On our gear hobbing machine, filtered lubricating oil has to get from the filter on the front of the column to the distributor round the corner. Please design the line between them.

Take the centre of the filter outlet's mouth as zero, with x to the right and y to the rear. The outlet faces right. The distributor's inlet has its mouth at x 35, y 209, at the same height, and faces the front. Both are compression unions for 8 mm tube, with sockets 8 mm deep beyond the mouth. They need straight, round tube where they grip.

The column fills everything left of x 13 and behind y 22. 

The oil is at 3 bar. Nothing moves, but cutting oil and workshop dirt are about. The distributor is already in place when the line goes in; the filter is then pushed on from the left and screwed down. We need 30 a year.

A straight tube between the two mouths would run into the column's corner and enter both unions askew. One right-angle bend solves both: the tube leaves the filter square, turns at x 35 and runs straight back into the distributor. It passes both column faces with 35 - 4 - 13 = 18 mm and 22 - 4 = 18 mm to spare.

The unions fix the outside at 8 mm. With a 1 mm wall the bore is 6 mm, and 3 bar stresses the wall by only 0.3 × 6 / (2 × 1) = 0.9 MPa. Mild steel bends cold and gives the unions a firm tube to grip. It also holds its shape between them, so it needs no clip.

The bend's centreline radius is 16 mm. The corner is only 35 mm from the filter's mouth, so 19 mm of straight tube remains outside that union. Each end reaches the floor of its 8 mm socket.

The model, in build123d:

```python
"""Oil main.

Drawn in the machine's coordinates: the centre of the filter outlet's mouth lies at x 215, y -452, z 850. x runs to the right, y to the rear and z up.
"""

from build123d import *

X, Y, Z = Vector(1, 0, 0), Vector(0, 1, 0), Vector(0, 0, 1)
CUT = Mode.SUBTRACT


def seat(point, way=Z, x=None):
    """A place whose z axis points that way."""
    return Location(Plane(Vector(point), x_dir=(Y if abs(way.X) > 0.99 else X) if x is None else x, z_dir=way))


WING_HALF = 430
SHELF_Z = 812
LUBRICATOR_AT, FILTER_AT, PRESSURE_SWITCH_AT = (seat((x, -WING_HALF, z), -Y) for x, z in ((140, 445), (160, 850), (82, 1575)))
PIPE_Y = -452
SOCKET = 8
MAIN_PIPE = (8, 1, 16)
DISTRIBUTOR = ((232, 515), (-227, -202), (SHELF_Z, 862))
DISTRIBUTOR_INLET = seat((250, DISTRIBUTOR[1][0], FILTER_AT.position.Z), -Y)
OIL_MAIN = [(FILTER_AT.position.X + 55 - SOCKET, PIPE_Y, FILTER_AT.position.Z), *((DISTRIBUTOR_INLET.position.X, y, FILTER_AT.position.Z) for y in (PIPE_Y, DISTRIBUTOR[1][0] - 16 + SOCKET))]


def tube(corners, d, wall, radius):
    with BuildLine(mode=Mode.PRIVATE) as path:
        FilletPolyline(*corners, radius=radius)
    with BuildSketch(Plane(corners[0], z_dir=Vector(corners[1]) - Vector(corners[0])), mode=Mode.PRIVATE) as section:
        Circle(d / 2)
        if wall:
            Circle(d / 2 - wall, mode=CUT)
    sweep(section.sketch, path.wire())


corners = OIL_MAIN
sizes = MAIN_PIPE

with BuildPart() as part:
    tube(corners, *sizes)

result = part.part
```
